A vehicle's steering motor travels round a fixed ring gear and turns the wheel fork with it. This part sits on the gearbox shaft and meshes with the ring. 120 a year.

Heights are from the shaft's shoulder.

1. Ring gear: external, 90 teeth, module 2.5, 20°, each tooth thinned by 0.15 mm for backlash, from 12 to 30 mm up. The axes are 135 mm apart, and the ratio is 5:1.
2. Shaft: 14 mm, ending 21.5 mm up, with a 5 x 5 x 16 key centred at 10 mm and an M5 thread in its end. The shoulder is 20 mm across.
3. Up to 10 mm the shaft stands in a 50 mm bore. A plate passes over it at 32 mm.
4. Torque: 22 N m rated, 40 N m peak, in both directions. The fork swings ±120°, and play shows as wander of the wheel.
5. Greased, and shielded from the tyre's dirt.

Ratio and centre distance call for 18 teeth, 45 mm on the pitch circle. At 20° that is just enough to avoid undercut.

At 40 N m the tooth force is 40 / 0.0225 = 1,780 N. Over 18 mm of face that bends a tooth with about 1,780 / (18 x 2.5 x 0.3) = 130 MPa. 42CrMo4 bar, bought toughened, takes this without hardening after cutting, so no heat treatment distorts the teeth. It is turned, broached and hobbed, with each tooth thinned by 0.15 mm for backlash. The ring's teeth are thinned as much, so the mesh has 0.3 mm of play. At the ring's pitch radius of 112.5 mm that lets the fork wander by 0.15°.

The tips are 50 mm across, as wide as the bore below. So the teeth start at 11 mm, and a 30 mm hub carries on down to the shoulder. That gives the key its full length.

The top ends level with the ring at 30 mm, 2 mm under the plate. A recess, 20 mm wide and 8 mm deep, sinks washer and screw head. Its floor lies 0.5 mm above the shaft's end, so the screw clamps the pinion and not the shaft.

The model, in build123d:

```python
"""Pinion."""

import math
from build123d import *

STEER_MODULE = 2.5
PINION_TEETH = 18
STEER_BACKLASH = 0.15
RING_FACE = 18
RING_BOSS = (208, 2)
PINION_Z, PINION_HUB, PINION_SINK = 211, (30, 11), (20, 8)
CARRIER_Z = 243
KEY = (16, 5)
KEYWAY = (3, 2.3)
STEER_MOTOR = (60, 50, 70, 5, 14, 30, 95)
LEAD_IN = 0.5
RING_Z = CARRIER_Z - RING_BOSS[1] - RING_FACE
Z = Vector(0, 0, 1)
ON = (Align.CENTER, Align.CENTER, Align.MIN)
CUT = Mode.SUBTRACT


def disc(d, z0, z1, mode=Mode.ADD):
    with Locations((0, 0, z0)):
        Cylinder(d / 2, z1 - z0, align=ON, mode=mode)


def block(w, l, z0, z1, at_xy=(0, 0), mode=Mode.ADD):
    with Locations((*at_xy, z0)):
        Box(w, l, z1 - z0, align=ON, mode=mode)


def half_section(*corners):
    """What is revolved about z: corners (diameter, z), with a third number where one is chamfered."""
    with BuildSketch() as section:
        Polygon(*[(c[0] / 2, c[1]) for c in corners], align=None)
        for d, z, size in (c for c in corners if len(c) == 3):
            chamfer(section.vertices().sort_by_distance((d / 2, z, 0))[0], size)
    return Plane.XZ * section.sketch


def gear_outline(module, teeth, backlash):
    """Involute teeth of 20 degrees, seen along the axis, with a tooth on +x."""
    pitch_r, pressure = module * teeth / 2, math.radians(20)
    base_r, tip_r, root_r = pitch_r * math.cos(pressure), pitch_r + module, pitch_r - 1.25 * module

    def flank(r, k, side):
        roll = math.acos(min(base_r / r, 1))
        half = math.pi / teeth / 2 - backlash / pitch_r / 2 + math.tan(pressure) - pressure - math.tan(roll) + roll
        return Vector(r, 0).rotate(Axis.Z, math.degrees(2 * math.pi * k / teeth + side * half))

    low_r = max(base_r, root_r)
    radii = [low_r + (tip_r - low_r) * f for f in (0, 0.15, 0.4, 0.7, 1)]
    edges = []
    for k in range(teeth):
        for side in (-1, 1):
            edges.append(Edge.make_spline([flank(r, k, side) for r in radii]))
            if low_r > root_r:
                edges.append(Edge.make_line(flank(root_r, k, side), flank(low_r, k, side)))
        edges.append(Edge.make_three_point_arc(flank(tip_r, k, -1), flank(tip_r, k, 0), flank(tip_r, k, 1)))
        edges.append(Edge.make_three_point_arc(flank(root_r, k, 1), flank(root_r, k + 0.5, 0), flank(root_r, k + 1, -1)))
    return Face(Wire(edges))


def keyed_bore(d, z0, z1, width=KEY[1], depth=KEYWAY[1]):
    disc(d, z0, z1, CUT)
    block(d / 2 + depth, width, z0, z1, ((d / 2 + depth) / 2, 0), CUT)


hub_d, hub_l = PINION_HUB
top = RING_Z + RING_FACE - PINION_Z
with BuildPart() as pinion:
    extrude(Plane.XY.offset(hub_l) * gear_outline(STEER_MODULE, PINION_TEETH, STEER_BACKLASH), top - hub_l, dir=Z)
    revolve(half_section((0, 0), (hub_d, 0, LEAD_IN), (hub_d, hub_l), (0, hub_l)), Axis.Z)
    keyed_bore(STEER_MOTOR[4], 0, top)
    disc(PINION_SINK[0], top - PINION_SINK[1], top, CUT)

result = pinion.part
```
